- Bottom plate of a wafer robot's lift tower, inside a round shroud of 226 bore held by four radial M3 screws. Datum: shroud axis.
- Above: spine 90 x 14 centred at (0, -93), M6 at x ±30, 4 mm dowels at x ±16; struts at (-20, 101) and (102, -12), M6.
- Ball screw at (-80, -31) in two stacked 608 bearings (22 x 7), up to 800 N either way; cap on three M3, radius 15.5.
- Lift motor on top at (-70, 43): pilot 30, two M4 on radius 23, sliding 1 each way for its belt.
- Buffer, M4, (40, -50); cable mast, M4, (-43.5, 70) and (-43.5, 84); vacuum fittings, M5, both faces, (0, 92) and (14, 92).
- Below: board, M3, x -5 and 75, y -45 and 35; cover pillars, M4, (-52, -76), (45, 88), (76, -66); cable clips, M3, (6, 68.5), (-6.25, -82), (-44, 20).
- Cables pass through.
- 20 a year.

The screw's bearings settle the thickness: a seat 13.7 deep for two of 7 mm, on a lip of 2.3, makes 16. The lip's opening is 19, so it touches only the outer rings. A 608 may be up to 0.12 narrower than its 7, so in a seat 14 deep the cap could leave the pair up to 0.24 of end play. At 13.7, measured from the top and milled no deeper, the outer rings stand 0.06 to 0.3 proud, and the cap clamps them. Its three M3, tightened to 1 N m, press with about 5000 N. With the screw's 800 N on top, the lip shears over a ring 22 across and 2.3 thick at about 36 MPa, under a quarter of the yield of 6061-T6 in shear.

I mill the disc from 6061 plate with its faces left as rolled, the underside first. Spine and struts are drawn down by M6 screws sunk 9 deep from below, which leaves 7 under their heads and a flat underside for the board. The motor's pilot and screw holes are slots aimed at the ball screw, so that sliding the motor tensions the belt. A window of 31 x 40 beside the motor and a notch in the rim behind the spine let the cables through. The vacuum holes are threaded right through, so the plate itself joins the fittings above and below.

CAD program (CadQuery, mm):

```python
"""Base plate."""

from math import atan2, cos, degrees, radians, sin
import cadquery as cq

PITCH = {2: 0.4, 2.5: 0.45, 3: 0.5, 4: 0.7, 5: 0.8, 6: 1, 8: 1.25, 10: 1.5, 12: 1.75}
CLEAR = {2: 2.4, 2.5: 2.9, 3: 3.4, 4: 4.5, 5: 5.5, 6: 6.6, 8: 9, 12: 12.5}
COUNTERBORE = {2.5: 5.5, 3: 6, 4: 8, 5: 10, 6: 11, 8: 14}
BEARINGS = {"608": (8, 22, 7), "688": (8, 16, 5), "6001": (12, 28, 8), "7007": (35, 62, 14), "71802": (15, 24, 5), "71804": (20, 32, 7)}
ABUTMENTS = {"608": (12, 19), "6001": (16, 24), "7007": (42, 56)}  # shoulders that touch only the inner, and only the outer ring
LEAD_IN = 0.5
CLIP_T = 1
CLIP_REACH = 4.5


def polar(r, angle):
    return r * cos(radians(angle)), r * sin(radians(angle))


def angle_to(a, b):
    return degrees(atan2(b[1] - a[1], b[0] - a[0]))


def circle_of(r, count, start=0, centre=(0, 0)):
    return [(centre[0] + u, centre[1] + v) for u, v in (polar(r, start + k * 360 / count) for k in range(count))]


def grid(us, vs):
    return [(u, v) for u in us for v in vs]


def both(size, about=0):
    return about - size, about + size


BODY_D = 226
BASE_T = 16
SHROUD_ANGLES = (-45, 45, 135, 225)
COVER_SPACERS = ((-52, -76), (45, 88), (76, -66))
SPINE = (90, 14)
SPINE_FACE = -86
SPINE_DOWELS = grid(both(16), (SPINE_FACE - SPINE[1] / 2,))
DOWEL = (4, 16)
STRUTS = ((-20, 101), (102, -12))
TIE_SCREWS = (*grid(both(30), (SPINE_FACE - SPINE[1] / 2,)), *STRUTS)
TIE_SEAT = 9
RUNNER = (44, 30, 77)
BUFFER_X = 40
CARRIAGE_T = 12
CARRIAGE_BACK = SPINE_FACE + RUNNER[1]
BUFFER_AT = (BUFFER_X, CARRIAGE_BACK + CARRIAGE_T / 2)
SCREW_AT = (-80, -31)
CAP_SCREWS = circle_of(15.5, 3, 30)
BEARING_LIP = 2.3  # leaves a seat 13.7 deep: two 608 measure 13.76 to 14, so they stand proud and the cap clamps them
LIFT_MOTOR_PILOT = 30
LIFT_MOTOR_SEAT = 6
LIFT_MOTOR_AT = (-70, 43)
LIFT_MOTOR_SCREWS = circle_of(23, 2, 135)
ROBOT_BOARD = (90, 90)
ROBOT_BOARD_AT = (35, -5)
BASE_WINDOW = (-39, -8, 42, 82)
BASE_NOTCH = (-12, -113)
BASE_PORTS = grid((0, 14), (92,))
LOOM_D = 9
TRUNK_D = 7
ENCODER_D = 3
LEAD_D = 2.5
BASE_CLIP_AT = (6, 76.5)
LIMIT_CLIP_AT = (BASE_NOTCH[0], -82)
ENCODER_CLIP_AT = (-38, 20)
LOOP_XS = (-34, 44)
MAST = (8, 25, 380)
MAST_Y = 77
MAST_SCREWS = grid((0,), both(7))
MAST_AT = (LOOP_XS[0] - LOOM_D / 2 - CLIP_T - MAST[0] / 2, MAST_Y)


def shifted(points, by):
    return [(u + by[0], v + by[1]) for u, v in points]


def rounds(points, d, a, b):
    """Cylinders along z from a to b."""
    return cq.Workplane("XY", origin=(0, 0, a)).pushPoints(points).circle(d / 2).extrude(b - a)


def slots(points, length, w, a, b, turn=0):
    return cq.Workplane("XY", origin=(0, 0, a)).pushPoints(points).slot2D(length, w, turn).extrude(b - a)


def tapped(body, points, m, mouth, end):
    """Blind threads from mouth to end, drilled two pitches deeper."""
    core = m - PITCH[m]
    deeper = 2 * PITCH[m] if end > mouth else -2 * PITCH[m]
    return body.cut(rounds(points, m, mouth, end)).cut(rounds(points, core, mouth, end + deeper))


def board_holes(size):
    return grid(both(size[0] / 2 - 5), both(size[1] / 2 - 5))


def clip_offset(d):
    """From a clip's screw to the middle of its bundle."""
    return d / 2 + CLIP_REACH


BASE_CLIP = (BASE_CLIP_AT[0], BASE_CLIP_AT[1] - clip_offset(TRUNK_D))
LIMIT_CLIP = (LIMIT_CLIP_AT[0] + clip_offset(LEAD_D), LIMIT_CLIP_AT[1])
ENCODER_CLIP = (ENCODER_CLIP_AT[0] - clip_offset(ENCODER_D), ENCODER_CLIP_AT[1])

t = BASE_T
piece = cq.Workplane("XY").circle(BODY_D / 2).extrude(t)

# the screw's bearing seat
piece = piece.cut(rounds([SCREW_AT], BEARINGS["608"][1], BEARING_LIP, t))
piece = piece.cut(rounds([SCREW_AT], ABUTMENTS["608"][1], 0, BEARING_LIP))
piece = piece.faces(">Z").edges(cq.selectors.RadiusNthSelector(0)).chamfer(LEAD_IN)
piece = tapped(piece, shifted(CAP_SCREWS, SCREW_AT), 3, t, t - 9)

x0, x1, y0, y1 = BASE_WINDOW
window = (
    cq.Workplane("XY")
    .center((x0 + x1) / 2, (y0 + y1) / 2)
    .rect(x1 - x0, y1 - y0)
    .extrude(t)
    .edges("|Z")
    .fillet(6)
)
piece = piece.cut(window)
piece = piece.cut(slots([BASE_NOTCH], 26, 12, 0, t, turn=90))  # for the limit switches' leads
piece = piece.cut(rounds(BASE_PORTS, 5, 0, t))  # vacuum passes between two fittings
piece = piece.cut(rounds(SPINE_DOWELS, DOWEL[0], 0, t))
piece = piece.cut(rounds(shifted(MAST_SCREWS, MAST_AT), CLEAR[4], 0, t))
piece = tapped(piece, [BASE_CLIP, LIMIT_CLIP, ENCODER_CLIP], 3, 0, 8)

# The motor slides 1 each way to tension its belt.
turn = angle_to(LIFT_MOTOR_AT, SCREW_AT)
motor_screws = shifted(LIFT_MOTOR_SCREWS, LIFT_MOTOR_AT)
piece = piece.cut(slots([LIFT_MOTOR_AT], LIFT_MOTOR_PILOT + 2, LIFT_MOTOR_PILOT, 0, t, turn))
piece = piece.cut(slots(motor_screws, COUNTERBORE[4] + 2, COUNTERBORE[4], 0, LIFT_MOTOR_SEAT, turn))
piece = piece.cut(slots(motor_screws, CLEAR[4] + 2, CLEAR[4], 0, t, turn))

piece = piece.cut(rounds(TIE_SCREWS, COUNTERBORE[6], 0, TIE_SEAT))
piece = piece.cut(rounds(TIE_SCREWS, CLEAR[6], 0, t))
piece = piece.cut(rounds([BUFFER_AT, *COVER_SPACERS], 4, 0, t))
piece = tapped(piece, shifted(board_holes(ROBOT_BOARD), ROBOT_BOARD_AT), 3, 0, 8)

# shroud threads, 8 deep in the rim
shroud_thread = cq.Workplane("YZ", origin=(BODY_D / 2 - 8, 0, t / 2)).circle(1.5).extrude(2 * 8)
for angle in SHROUD_ANGLES:
    piece = piece.cut(shroud_thread.rotate((0, 0, 0), (0, 0, 1), angle))

result = piece
```
